An adjustable tip is wanted for the rod of a tool release cylinder. It strikes the end of a spindle's drawbar at every tool change.
- Rod: M16 x 1.5 thread, 38 mm deep, along the axis.
- The striking face lies 28 mm beyond the rod's end in the middle setting, and must be adjustable by at least 4 mm each way.
- A lock collar 9.5 mm thick runs on the same thread and jams against the rod's end.
- The fitter turns the tip with an ordinary spanner from below, through a 60 mm hole.
- Load: up to 62 kN in compression, two million times.
- 4,000 a year.

62 kN through an M16 thread calls for a tempered alloy steel. In 42CrMo4 the smallest section is the 13.8 mm relief behind the head: 62,300 / 150 = 415 MPa, against a yield of about 750.

The head is a hexagon 18 mm across flats and 8.5 mm high. Its striking face, 18 mm across, takes 245 MPa, and it is induction hardened so that it doesn't mushroom.

The shank is 45 mm long. In the middle setting 25.5 mm sit in the rod. Screwed 4 mm out, 21.5 mm remain, more than one diameter. Inward there are 10 mm until the head meets the collar, and the thread then reaches 35.5 mm, still short of the hole's 38.

It is turned and threaded from bar, then the hexagon is milled, with one flat 10 mm long on the thread.

CAD program (build123d, mm):

```python
"""Push bolt; z from its striking face up, with the rod's end at 28 in the middle setting."""

from build123d import *

ROD_D = 35
PUSH_D = 16
PUSH_L = 45
PUSH_AF = 18
PUSH_HEAD = 8.5
PUSH_FLAT_Y, PUSH_FLAT_Z, PUSH_FLAT_L = 6.2, 14.5, 10
CUT = Mode.SUBTRACT


def turned(*points):
    """A solid of revolution about z through (diameter, z) points; a third value rounds that corner."""
    with BuildPart() as piece:
        with BuildSketch(Plane.XZ) as section:
            Polygon(*[(d / 2, z) for d, z, *_ in points], align=None)
            for d, z, radius in (p for p in points if len(p) == 3):
                fillet(section.vertices().sort_by_distance((d / 2, z))[0], radius)
        revolve(axis=Axis.Z)
    return piece.part


def ring(d1, z, width, d2):
    return turned((d1, z), (d2, z), (d2, z + width), (d1, z + width))


PUSH_BOLT = [(PUSH_AF, 0), (PUSH_AF + 2, 0.6), (PUSH_AF + 2, PUSH_HEAD - 0.6), (PUSH_AF, PUSH_HEAD), (PUSH_D, PUSH_HEAD), (PUSH_D, PUSH_HEAD + PUSH_L - 1), (PUSH_D - 2, PUSH_HEAD + PUSH_L)]
PUSH_RELIEF = (PUSH_D - 2.2, PUSH_HEAD, 2.5)

with BuildPart() as bolt:
    with BuildSketch():
        RegularPolygon(PUSH_AF / 2, 6, major_radius=False)
    extrude(amount=PUSH_HEAD + PUSH_L)
    add(turned((0, 0), *PUSH_BOLT, (0, PUSH_HEAD + PUSH_L)), mode=Mode.INTERSECT)
    add(ring(*PUSH_RELIEF, ROD_D), mode=CUT)
    with Locations((0, -PUSH_FLAT_Y, PUSH_FLAT_Z)):
        Box(PUSH_D, 3, PUSH_FLAT_L, align=(Align.CENTER, Align.MAX, Align.MIN), mode=CUT)

result = bolt.part
```
